- Carries the shoulder motor's torque into the reducer of a robot arm. Datum: the motor's flange face.
- Motor shaft: 24 mm, from a 30 mm shoulder at level 6, which the gear is pulled against, to its end at 40 mm, with an 8 × 7 × 25 key and an M8 thread in its end.
- Drives three gears spaced evenly round it: 42 teeth, module 1.5, 20°, centres 44.25 mm away, at levels 117 to 128.
- Ratio to each: 42:17.
- Reducer's bore: 50 mm up to level 61, then 31.5 mm up to 116. The gear goes in with the motor, through both.
- Torque 12 N m continuous, 30 N m peak; up to 4,840 rpm, both ways.
- Runs in grease, with no bearing at its far end.
- 3,000 a year.

The teeth must sit some 80 mm beyond the motor shaft and pass a 31.5 mm bore. One piece of 16MnCr5, turned from bar, hobbed and case-hardened, does this without a coupling.

Seventeen teeth of module 1.5 are 28.5 mm over the tips, which leaves 1.5 mm all round in the bore. They run from 114 to 130 mm, a little past the mating gears at both ends. The three meshes balance each other's side forces, so the far end can do without a bearing.

The 42 mm hub keeps 5.2 mm of steel at the keyway's corners. Ahead of it the shank drops to 21 mm, just under the tooth roots, so the hob runs out freely. At 30 N m its torsion is 30,000 / 1,757 = 17 MPa.

A 9 mm hole lets a long M8 screw pull the gear onto the shaft. The 24 mm bore is ground after hardening.

The keyway can't be slotted against solid steel: the tool needs room to run out. So the bore has a turned groove at the keyway's end, from 39 to 44 mm. Its 32 mm diameter clears the keyway's corners, which lie on 31.6 mm, and leaves 5 mm of hub round it.

CAD program (FreeCAD, mm):

```python
"""J2 input gear."""

import math
import FreeCAD as App
import Part
from FreeCAD import Vector

LEAD_IN = 0.5
BACKLASH = 0.1

# sun gear
MODULE, TEETH, START, END = 1.5, 17, 114, 130

# motor shaft and its key
SHAFT, REACH = 24, 40
KEY_WIDTH, KEY_HEIGHT, KEY_SUNK = 8, 7, 4

# start level, then (diameter, end level) of each turned step
OUTSIDE = [6, (42, 50), (21, START), (28.5, END)]
INSIDE = [6, (24, 39), (32, 44), (9, END)]  # the 32 mm groove lets the keyway's slotting tool run out
UP = Vector(0, 0, 1)


def polar(radius, angle):
    return Vector(radius * math.cos(math.radians(angle)), radius * math.sin(math.radians(angle)), 0)


def spaced(first, last, count):
    return [first + (last - first) * k / (count - 1) for k in range(count)]


def contour(steps, inside=False):
    """Points (radius, level) along turned steps, with a lead-in on every corner that stands out."""
    way, start, points = -1 if inside else 1, steps[0], []
    radii = [-way * math.inf, *(d / 2 for d, _ in steps[1:]), -way * math.inf]
    for before, r, after, (_, end) in zip(radii, radii[1:], radii[2:], steps[1:]):
        first, last = (way * (r - other) > 1.5 * LEAD_IN and end - start > 2.5 * LEAD_IN for other in (before, after))
        points += [(r - way * LEAD_IN, start), (r, start + LEAD_IN)] if first else [(r, start)]
        points += [(r, end - LEAD_IN), (r - way * LEAD_IN, end)] if last else [(r, end)]
        start = end
    return points


def half_section(outside, inside):
    """The sketch that a turned piece is revolved from."""
    # on the -x side, where the seam falls between two teeth
    points = [Vector(-r, 0, z) for r, z in contour(outside) + contour(inside, True)[::-1]]
    return Part.Face(Part.makePolygon(points + points[:1]))


pitch_radius = MODULE * TEETH / 2
tip_radius = pitch_radius + MODULE


def half_tooth(radius):
    """Half the angle that a tooth fills at a radius, in radians."""
    across = math.radians(20)
    here = math.acos(min(pitch_radius * math.cos(across) / radius, 1))
    return math.pi / 2 / TEETH - BACKLASH / 4 / pitch_radius + math.tan(across) - across - math.tan(here) + here


def spline(points):
    curve = Part.BSplineCurve()
    curve.interpolate(points)
    return curve.toShape()


def toothed(beyond=0.0):
    """A gear's cross-section, with a tooth on +x; beyond carries the flanks on past the tips."""
    tip, step = tip_radius + beyond, 360 / TEETH
    root = tip_radius - 2.25 * MODULE
    flank = [(r, math.degrees(half_tooth(r))) for r in spaced(root, tip, 7)]
    edges = []
    for at in (k * step for k in range(TEETH)):
        rising = [polar(r, at - a) for r, a in flank]
        falling = [polar(r, at + a) for r, a in flank[::-1]]
        edges += [
            spline(rising),
            Part.Arc(rising[-1], polar(tip, at), falling[0]).toShape(),
            spline(falling),
            Part.Arc(falling[-1], polar(root, at + step / 2), polar(root, at + step - flank[0][1])).toShape(),
        ]
    return Part.Wire(edges)


gear = half_section(OUTSIDE, INSIDE).revolve(Vector(0, 0, 0), UP, 360)

# spur teeth
profile = Part.Face(toothed(0.15 * MODULE))
profile.translate(UP * START)
waste = Part.makeCylinder(tip_radius + 2, END - START, UP * START).cut(profile.extrude(UP * (END - START)))
gear = gear.cut(waste)

keyway_depth = SHAFT / 2 - KEY_SUNK + KEY_HEIGHT + 0.3
keyway = Part.makeBox(keyway_depth, KEY_WIDTH, REACH - OUTSIDE[0], Vector(0, -KEY_WIDTH / 2, OUTSIDE[0]))  # ends inside the groove
gear = gear.cut(keyway)

result = gear
Part.show(result)
```
